This piece joins a drone's motor to the end of its arm. Origin where the rotor axis crosses the tube axis, x outward along the tube, z up.

The arm is an octagonal carbon tube, 32 mm across flats, 1.5 mm wall, ending at x 29. It has 3.4 mm holes through its sides at x -22, 6 and 21; at x 21 M3 screws go on into a lamp in the tube's end. A lead hole opens in its top at x -38; the motor's leads rise there through a 12 mm grommet.

The motor's flat base, 80 mm across, sits at z 19. It is held by M4 screws from below at (±13.5, ±25), and a 28 mm ring stands 1 mm out of it on the axis.

Thrust is 150 N upward, torque 5.5 N m about z, and it is out in the rain. The tube crushes easily. 400 a year.

The pod must hold an octagonal tube over its length, and a long eight-sided bore is awkward to mill. I extrude the section in 6061-T6, bore included, and saw it to 75 mm; 400 pieces use 30 m. Milling then trims the outside and drills it, and it is anodised.

The bore is 32.6 mm across flats, with 3.7 mm of wall at the sides and about 2.2 mm below. An extruded bore of this size can come out about 0.5 mm either way: drawn at 32.1 mm it could be 31.6 mm, which the 32 mm tube doesn't enter, while from 32.6 mm the tightest still has 0.1 mm of play. The tube is bedded in gap-filling epoxy, and the clamp tightened once that has set. A 2 mm slit, wiped clear of epoxy while it is wet, runs down between two lugs, closed by two M4 screws. The wall of the tube is thin, so they get only 1 N m, and M3 screws at x -22 and 6 key the pod to the tube instead of relying on grip.

The top spreads into wings 33 mm to each side, which bring the motor screws clear of the tube so a key reaches them from below. Their heads sit on a 6 mm land. A recess 28.1 mm wide and 1 mm deep centres the motor on its ring.

The model, in build123d:

```python
"""Motor pod."""

import functools
import math
from build123d import *

CLEAR = {3: 3.4, 4: 4.5, 5: 5.5, 6: 6.6}  # clearance holes
BEARING_OD = 28
TUBE_AF = 32
POD_TOP, POD_WING, POD_AF, POD_IN, POD_NECK, POD_OUT = 19, 33, 40, -46, -32, 29
POD_BELLY, POD_LUG_W, POD_LUG_Z, POD_LUG_X, POD_SLIT = -18.5, 15, -28, (-15, 21), 2
POD_CLAMP_X, POD_CLAMP_Z, POD_BORE = (-7, 13), -23.5, TUBE_AF + 0.6  # the extruded bore varies by 0.5 either way, and epoxy fills the gap; the clamp's screws are tightened to 1 N m, no more
POD_SCREW_X = (-22, 6, 21)
MOTOR_BOLT, MOTOR_BOLT_SEAT = (13.5, 25), 13
LEAD_X, LEAD_HOLE_D = -38, 12
PILOT_DEPTH = 1
DOWN = (Align.CENTER, Align.CENTER, Align.MAX)
SIGNS = (1, -1)


def sin(degrees):
    return math.sin(math.radians(degrees))


def cos(degrees):
    return math.cos(math.radians(degrees))


def tan(degrees):
    return math.tan(math.radians(degrees))


def four(x, y):
    return [(sx * x, sy * y) for sx in SIGNS for sy in SIGNS]


def facing(point, way):
    """The place of a screw, nut or hole whose own z points along way."""
    return Plane(origin=point, z_dir=way).location


def outline(points, radius=0):
    """A polygon with rounded corners; a point may carry a radius of its own as a third number."""
    with BuildSketch(mode=Mode.PRIVATE) as shape:
        with BuildLine():
            Polyline([p[:2] for p in points], close=True)
        make_face()
        for p in points:
            if r := p[2] if len(p) > 2 else radius:
                fillet(shape.vertices().sort_by_distance((*p[:2], 0))[0], r)
    face = shape.sketch.face()
    return face if face.normal_at().Z > 0 else -face


def octagon(across, radius=0):
    corner = across / 2 / cos(22.5)
    return outline([(corner * cos(22.5 + 45 * k), corner * sin(22.5 + 45 * k)) for k in range(8)], radius)


def drill(places, d, depth):
    """Flat-bottomed holes that start at each place and run against its z."""
    with Locations(*places):
        Cylinder(d / 2, depth, align=DOWN, mode=Mode.SUBTRACT)


def cross_drill(places, d, length):
    with Locations(*places):
        Cylinder(d / 2, length, mode=Mode.SUBTRACT)


def pod_section():
    """The outside of the extrusion."""
    half, flat, lug = POD_AF / 2, POD_AF / 2 * tan(22.5), POD_LUG_W / 2
    side = [(POD_WING, POD_TOP), (POD_WING, POD_TOP - 4), (half, 3.5), (half, -flat), (half + flat + POD_BELLY, POD_BELLY), (lug, POD_BELLY), (lug, POD_LUG_Z)]
    return side + [(-y, z) for y, z in reversed(side)]


def pod_plan():
    half = [(POD_OUT, POD_AF / 2 + 4, 0), (MOTOR_BOLT[0] + 5, POD_WING + 0.5, 8), (-MOTOR_BOLT[0] - 7, POD_WING + 0.5, 12), (POD_IN, POD_AF / 2 + 1, 0)]
    return outline(half + [(x, -y, r) for x, y, r in reversed(half)])


def pod_side():
    return outline([(POD_IN, POD_TOP), (POD_IN, POD_TOP - 4), (POD_NECK, -4, 12), (POD_NECK, POD_BELLY), (POD_LUG_X[0], POD_BELLY), (POD_LUG_X[0], POD_LUG_Z), (POD_LUG_X[1], POD_LUG_Z), (POD_LUG_X[1], POD_BELLY),
                    (POD_OUT, POD_BELLY), (POD_OUT, POD_TOP)])


@functools.cache
def make_motor_pod():
    with BuildPart() as pod:
        with BuildSketch(Plane.YZ.offset(POD_IN)):
            add(outline(pod_section()))
            add(octagon(POD_BORE), mode=Mode.SUBTRACT)
            Rectangle(POD_SLIT, -POD_LUG_Z, align=(Align.CENTER, Align.MAX), mode=Mode.SUBTRACT)
        extrude(amount=POD_OUT - POD_IN)
        with BuildSketch(Plane.XZ):
            add(pod_side())
        extrude(amount=POD_WING, both=True, mode=Mode.INTERSECT)
        with BuildSketch(Plane.XY.offset(POD_TOP)):
            add(pod_plan())
        extrude(amount=POD_LUG_Z - POD_TOP, mode=Mode.INTERSECT)
        drill([Pos(0, 0, POD_TOP)], BEARING_OD + 0.1, PILOT_DEPTH)
        drill([Pos(LEAD_X, 0, POD_TOP)], LEAD_HOLE_D, 6)
        drill([Pos(x, y, POD_TOP) for x, y in four(*MOTOR_BOLT)], CLEAR[4], POD_TOP)
        drill([Pos(x, y, MOTOR_BOLT_SEAT) for x, y in four(*MOTOR_BOLT)], 8, POD_TOP)
        cross_drill([facing((x, 0, 0), (0, 1, 0)) for x in POD_SCREW_X[:2]], 3, POD_AF)  # these screws key the pod to the tube
        cross_drill([facing((POD_SCREW_X[2], 0, 0), (0, 1, 0))], CLEAR[3], POD_AF)
        cross_drill([facing((x, 0, POD_CLAMP_Z), (0, 1, 0)) for x in POD_CLAMP_X], 4, POD_LUG_W)
        drill([facing((x, POD_LUG_W / 2, POD_CLAMP_Z), (0, 1, 0)) for x in POD_CLAMP_X], CLEAR[4], POD_LUG_W / 2)
    return pod.part


result = make_motor_pod()
```
